Visible left side of a pool robot, inside the loop of its track. Yearly need: 30,000.

Datum: floor under the front axle; x outward from the centre plane, y rearward, z up, mm.

- Axles at y 0 and 307.3, z 86.5. The track's inner face lies 80 from them, and on straight runs at z 6.5 and 166.5. Its inner teeth are 5 high, x 157.3 to 187.2; its outer edge is x 194. Wheel discs: radius 79.5.
- The lower run needs backing between the wheels. On a ledge it carries half the robot, 60 N.
- Chassis seats at x 143 for 3.5 screws: y/z 143/133 and 219/69. An upright chassis rib at y 120, z 20 to 122, also ends there.
- A trim band, 2.2 thick, stands 0.2 proud on three snap hooks 6 wide and 1.5 thick at 74/150, 178/132, 232/38. Their 0.7 barbs catch 9.5 behind the band's back; the first two point up, the third down. Its sensor pocket, 33.6 × 16.6, passes through at 109/130.
- A foam float with a 12 mm hole hangs on the upper screw's line, x 151 to 181.
- Sun, chlorine.

ASA keeps its colour in sun and chlorine, and a polished mould gives the outer face. The plate is 3.5 mm thick and ends at x 193, inside the track's edge. Round the wheels it is cut to a radius of 81.2 mm, 1.7 mm clear of the discs.

The chassis seats are 46.5 mm behind the plate, so two drafted towers reach in to the screw seats. The upper one is just over 12 mm thick at its tip, so the float grips it. A cross-shaped strut leans on the upright rib as a third support.

For the lower run I add a rail reaching in to x 158. Its underside is 0.3 mm above the teeth at the plate and, with its draft, 0.6 mm at the tip; its ends turn up so that teeth run in smoothly, and five gussets carry it.

The band sits in a 2 mm recess, which leaves 1.5 mm of plate behind it. Sockets behind that take the hooks, and a 34.2 × 17.2 mm window passes the sensor pocket.

CAD program (build123d, mm):

```python
"""Left panel. From the brief's datum, x points forward here, y up and z outward."""

import math
from build123d import *

DRAFT = 0.6
DOWN = (0, 0, -1)
CUT = Mode.SUBTRACT
CLEAR = {2.2: 2.5, 2.9: 3.3, 3.5: 3.9, 4.2: 4.6}
TRACK_R, WHEEL_R, BELT = 86.5, 80, 3
WHEEL_RIBS, STRAIGHT_RIBS = 40, 24
TRACK_PITCH = 2 * math.pi * (WHEEL_R + BELT / 2) / WHEEL_RIBS
AXLE_Z, WHEELBASE = TRACK_R, STRAIGHT_RIBS * TRACK_PITCH
AXLES = (0, WHEELBASE)
HOOK = (6, 1.5, 9.5, 0.7)
SIDE_LEAD = (109, 130)
SENSOR = (30, 13, 10)
PANEL_X, PANEL_Z, BAND_X, PANEL_END = (189.5, 193), (7.5, 165.3), (191, 193.2), (43, 12)  # the slanted corners: y and size
SKID_X, SKID_Y, SKID_Z, SKID_T = 158, 50, 11.8, 2.1  # backs the track's lower run between the wheels
BAND_UPPER = [(20, 175), (128, 175), (150, 165.3), (168, 157), (226, 114), (262, 90)]
BAND_LOWER = [(290, 4), (229, 29), (206, 77), (184, 108), (158, 120.5), (20, 120.5)]
PANEL_SCREWS, PANEL_SEAT, PANEL_STRUT = [(143, 133), (219, 69)], 143, (120, 52)
BAND_HOOKS = [(74, 150, 90), (178, 132, 90), (232, 38, 270)]  # y, z and the way the barb points


def lean(length, draft=DRAFT):
    return length * math.tan(math.radians(draft))


def rod(at, way, d, length, draft=0):
    """A round pin from at along way; with draft it narrows toward its end."""
    plane = Plane(origin=at, z_dir=way)
    return Solid.make_cone(d / 2, d / 2 - lean(length, draft), length,
                           plane) if draft else Solid.make_cylinder(d / 2, length, plane)


def polygon(points, r=0):
    """A flat face; r rounds every corner, or each by its own radius."""
    corners = list(zip(points, r if isinstance(r, list) else [r] * len(points)))
    if sum(a[0] * b[1] - a[1] * b[0] for a, b in zip(points, [*points[1:], points[0]])) < 0:
        corners.reverse()
    face = Face(Wire.make_polygon([point for point, _ in corners]))
    for point, radius in corners:
        if radius:
            face = face.fillet_2d(radius, [face.vertices().sort_by_distance(Vector(point))[0]])
    return face


def oblong(w, h, r=0, at=(0, 0)):
    return polygon([(at[0] + a * w / 2, at[1] + b * h / 2) for a, b in ((-1, -1), (1, -1), (1, 1), (-1, 1))], r)


def prism(face, start, end, draft=0, plane=Plane.XY):
    """The face, drawn on the plane, raised from one level to another; with draft it narrows toward the second."""
    way = Vector(0, 0, abs(end - start))
    solid = Solid.extrude_taper(face, way, draft) if draft else Solid.extrude(face, way)
    return (solid if end > start else solid.mirror(Plane.XY)).transform_shape(plane.offset(start).reverse_transform)


def rib(a, b, root, tip, t=2, plane=Plane.XY):
    """A drafted rib from a to b that is t thick at its root."""
    (ax, ay), (bx, by) = a, b
    length = math.hypot(bx - ax, by - ay)
    nx, ny = (ay - by) / length * t / 2, (bx - ax) / length * t / 2
    return prism(polygon([(ax - nx, ay - ny), (bx - nx, by - ny), (bx + nx, by + ny), (ax + nx, ay + ny)]), root, tip, DRAFT, plane)


def hook_slot(wall=0):
    """The way for a hook; with a wall, the socket round it, on whose end the barb catches."""
    wide, t, length, barb = HOOK
    plan = oblong(t + barb + 0.4 + 2 * wall, wide + 0.4 + 2 * wall, at=((-t - barb) / 2, 0))
    return prism(plan, -0.5 if wall else 0.5, -length - (0.06 if wall else 1), DRAFT)


def panel_plan():
    (low, high), (end, slant) = PANEL_Z, PANEL_END
    front = [(end, high), (end - slant, high - slant), (end - slant, low + slant), (end, low)]
    with BuildSketch() as plan:
        add(polygon([*front, *((WHEELBASE - y, z) for y, z in front[::-1])]))
        with Locations(*((y, AXLE_Z) for y in AXLES)):
            Circle(WHEEL_R + 1.2, mode=CUT)
    return plan.face()


def skid():
    """A rail with raised ends just over the lower run's teeth, and its gussets."""
    back, low, high = PANEL_X[0] + 0.5, SKID_Z, SKID_Z + SKID_T
    front = [(SKID_Y + 12, high), (SKID_Y, high + 3), (SKID_Y, low + 3), (SKID_Y + 12, low)]
    rail = prism(polygon([*front, *((WHEELBASE - y, z) for y, z in front[::-1])]), back, SKID_X, DRAFT)
    slope = prism(polygon([(back, low + 1), (back, low + 26), (SKID_X + 2, high), (SKID_X + 2, low + 1)]),
                  0, -WHEELBASE, plane=Plane((0, 0, 0), (0, 0, 1), (-1, 0, 0)))
    gussets = [WHEELBASE / 2 + 40 * k for k in range(-2, 3)]
    return [rail, *(rib((y, low), (y, low + 30), back, SKID_X, SKID_T) & slope for y in gussets)]


def band_plan():
    return polygon(BAND_UPPER + BAND_LOWER, [0, 0, 30, 30, 0, 0, 0, 0, 120, 45, 30, 0])


def band_hooks():
    return [Location((y, z, BAND_X[0]), turn) for y, z, turn in BAND_HOOKS]


def side_panel():
    """The right-hand panel, with the robot's y and z as its x and y."""
    back, face = PANEL_X
    with BuildPart() as panel:
        add(prism(panel_plan(), back, face, 1))
        add(prism(Face(band_plan().outer_wire().offset_2d(0.2)), BAND_X[0], face + 1), mode=CUT)
        # the crease that runs down toward the front wheel
        add(Solid.make_loft([Wire.make_polygon([(y, z + up, face + 0.1), (y, z, face - deep), (y, z - down, face + 0.1)])
                             for y, z, up, down, deep in ((56, 10, 1, 1, 0.05), (228, 34, 16, 5, 1.4))], True), mode=CUT)
        # screw towers, strut, ribs and sockets
        add([rod((*at, back + 1), DOWN, 13.4, back + 1 - PANEL_SEAT, DRAFT) for at in PANEL_SCREWS])
        y, z = PANEL_STRUT
        add([rib((y - dy, z - dz), (y + dy, z + dz), back + 0.5, PANEL_SEAT + 0.1, 2.4) for dy, dz in ((12, 0), (0, 12))])
        add([rib((90, z), (212, z), back + 0.5, back - 7, 1.8) for z in (64, 100)])
        add(skid())
        add([hook_slot(1.8).moved(place) for place in band_hooks()])
        add([rod((*at, face), DOWN, 8.8, face - PANEL_SEAT - 2.5, DRAFT) for at in PANEL_SCREWS], mode=CUT)
        add([rod((*at, face), DOWN, CLEAR[3.5], 60) for at in PANEL_SCREWS], mode=CUT)
        add([hook_slot().moved(place) for place in band_hooks()], mode=CUT)
        add(prism(oblong(SENSOR[0] + 4.2, SENSOR[1] + 4.2, 1, SIDE_LEAD), back - 1, face), mode=CUT)
    return panel.part


result = mirror(side_panel(), about=Plane.YZ)
```
